- Connects a strain wave gear's cup to the output bearing and torque sensor of a robot joint.
- Datum: the cup's boss face, z = 0; output toward +z.
- Cup: boss Ø52, bore Ø26.
- Bearing inner ring: bore 50, from z 6.5 to 19.5, corners 0.5. The sensor bears on its far face, and a spigot of the sensor reaches into it down to z 16.5.
- A fixed ledge of Ø70 bore surrounds the space between cup and bearing.
- Eight M6 on Ø40 from 22.5° pull cup, hub, ring and sensor together with 87 kN. Four 5 mm spring pins on Ø42 from 0° pass through as well.
- Cable tube: Ø17.96 outside, Ø16 bore, bonded in; its end is at z 7.
- Peak torque 336 N m. Grease all round.
- 300 a year.

Round, concentric seats call for turning, and 6061 bar is strong enough if the clamp's path is checked. The 87 kN goes through the ledge against the bearing ring. A Ø58 shoulder leaves about 545 mm² there inside the chamfers, so it sees 160 MPa; the alloy yields at about 276. The shoulder still clears the fixed ledge by 6 mm.

The bearing's seat stops at z 16.3, which is 0.2 short of the sensor's spigot. So the screws always squeeze the ring, and no face has to be fitted.

A Ø25.99 pilot, 3 long, centres the hub in the cup with 0.01 of play. The M6 holes are Ø6.6. The pin holes are drilled to 5, since spring pins give to them and don't disturb the centring. Friction at the cup holds 260 N m; the pins share the rest.

The tube gets a 10 mm bonded socket, and a Ø16 bore carries its inside on.

CAD program (OpenSCAD, mm):

```openscad
// Large output hub.

$fn = 96;

CLEARANCE = 6.6;  // hole for an M6 screw
CLOSE = 0.01;  // off the diameter of the pilots that centre a gear
CLAMP_GAP = 0.2;  // behind whatever clamps a bearing ring; a ring may be 0.12 under its width
HUB_PILOT = 3;
TUBE_SEAT = 10;
BOSS_SCREWS = 8;
BOSS_PINS = 4;

boss = 52;
boss_bore = 26;
boss_pcd = 40;
pin = 5;
pin_pcd = 42;
shoulder = 6.5;
roller_d = 50;
roller_w = 13;
seal_d = 58;
tube = 18;
tube_bore = 16;

size = 0.3;  // chamfer of the outside corners
seat_size = 0.5;  // chamfer that leads the bearing on
eps = 0.1;

hub_length = shoulder + roller_w - HUB_PILOT - CLAMP_GAP;

module circle_of(pcd, count, start = 0)
    for (k = [0 : count - 1])
        rotate([0, 0, (k + start) * 360 / count])
            translate([pcd / 2, 0, 0])
                children();

module hole(d)
    translate([0, 0, -eps])
        cylinder(d = d, h = hub_length + 2 * eps);

// Spring pins share the torque from the flexspline through the hub to the sensor.
// They give to their holes, and so leave the centring to the pilots.
module boss_pins()
    circle_of(pin_pcd, BOSS_PINS) hole(pin);

module boss_circle()
    circle_of(boss_pcd, BOSS_SCREWS, 0.5) hole(CLEARANCE);

// z = 0 lies on the flexspline's boss. It ends short of the torque sensor,
// so that the screws clamp the bearing's inner ring between the two.
module output_hub_section() {
    pilot = (boss_bore - CLOSE) / 2;
    seat = roller_d / 2 - 0.005;
    top = hub_length;
    tube_z = TUBE_SEAT - HUB_PILOT;

    polygon([
        [tube / 2, -HUB_PILOT + size],
        [tube / 2 + size, -HUB_PILOT],
        [pilot - size, -HUB_PILOT],
        [pilot, -HUB_PILOT + size],
        [pilot, 0],
        [boss / 2, 0],
        [seal_d / 2, 1.5],
        [seal_d / 2, shoulder - size],
        [seal_d / 2 - size, shoulder],
        [seat, shoulder],
        [seat, top - seat_size],
        [seat - seat_size, top],
        [tube_bore / 2 + size, top],
        [tube_bore / 2, top - size],
        [tube_bore / 2, tube_z + size],
        [tube_bore / 2 + size, tube_z],
        [tube / 2, tube_z]
    ]);
}

difference() {
    rotate_extrude() output_hub_section();
    boss_circle();
    boss_pins();
}
```
